- One of the posts that carry a robot's screen console on its mast, inside a plastic housing that must not bear load.
- Datum: the mast's top face, on the post's axis.
- Below: an M8 stud stands 24 mm out of the mast. Round it a flanged steel sleeve, 15 mm across and with its top at 7.5, holds the housing's foot and must be clamped.
- Above: the console's plate rests at 145. An M5 screw comes down through it and reaches 13 mm below the plate's underside.
- Someone leaning on the screen's corner pulls the post upward with 1.8 kN.
- A label printer and the housing's wall leave 18 mm of diameter free.
- It can be reached only through the housing's open top, before the console is on.
- 300 a year.

The post is a spacer and a tie at once, so a plain round bar does it: 16 mm drawn 6061-T6, 137.5 long, faced and chamfered at both ends.

It is screwed onto the stud and presses on the sleeve's flange, so one action fixes the post and clamps the housing's foot. The M8 thread is 20 deep for the 16.5 mm of stud that reaches it. At the top an M5 thread 15 deep takes the console's screw.

A round bar of this size gives a spanner nothing to grip, so a 5 mm cross hole, 30 below the top, takes a pin to turn it. That hole is the weakest section: about 122 mm² are left, and 1.8 kN makes 15 MPa. The bar could be thinner, but 16 mm covers the 15 mm sleeve and leaves good walls round the M8 thread.

The part in build123d (millimetres):

```python
"""Front stay. Its lower face lies on z = 0, which is 7.5 above the mast's top."""

from build123d import *

FLARE_Z = 790  # height of the mast's top under the back posts, which are longer
DOOR_Z = 895
HEAD_TOP = 1040
LIMITER_L = 6
LIMITER_FLANGE = 1.5
STAY_D = 16
STAY_THREADS = [(8, 20), (5, 15)]
PITCH = {3: 0.5, 4: 0.7, 5: 0.8, 6: 1, 8: 1.25}
LEAD_IN = 0.5
UNDERSIDE = Plane((0, 0, 0), (1, 0, 0), (0, 0, -1))


def spun(section):
    """A solid of revolution about Z from its half section (radius, z)."""
    return Solid.revolve(Face(Wire.make_polygon([(r, 0, z) for r, z in section])), 360, Axis.Z)


def cut(tool, points, plane=Plane.XY):
    """Sinks a tool that points to -z at the points of a plane."""
    add([tool.moved(plane.location * Pos(*p)) for p in points], mode=Mode.SUBTRACT)


def bore(d, depth):
    return spun([(0, 0), (d / 2, 0), (d / 2, -depth), (0, -depth)])


def tapped(d, depth):
    """A blind thread, its core drilled three pitches deeper."""
    core, deep = (d - PITCH[d]) / 2, depth + 3 * PITCH[d]
    return spun([(0, 0), (d / 2, 0), (d / 2, -depth), (core, -depth), (core, -deep), (0, -deep - 0.6 * core)])


def ring(inner, outer, length, edge=0.3):
    """The half section of a ring with broken outer edges."""
    return [(inner / 2, 0), (outer / 2 - edge, 0), (outer / 2, edge), (outer / 2, length - edge), (outer / 2 - edge, length), (inner / 2, length)]


STAY_Z = [foot + LIMITER_L + LIMITER_FLANGE for foot in (DOOR_Z, FLARE_Z)]
TOMMY = (5, 30)  # the cross hole by which a stay is tightened, and how far under its top


def stay_section(foot):
    return ring(0, STAY_D, HEAD_TOP - foot, LEAD_IN)


foot = STAY_Z[0]

length = HEAD_TOP - foot
with BuildPart(mode=Mode.PRIVATE) as bar:
    add(spun(stay_section(foot)))
    cut(tapped(*STAY_THREADS[0]), [(0, 0)], UNDERSIDE)
    cut(tapped(*STAY_THREADS[1]), [(0, 0, length)])
    cut(bore(TOMMY[0], STAY_D), [(0, length - TOMMY[1])], Plane.YZ.offset(STAY_D / 2))

result = bar.part
```
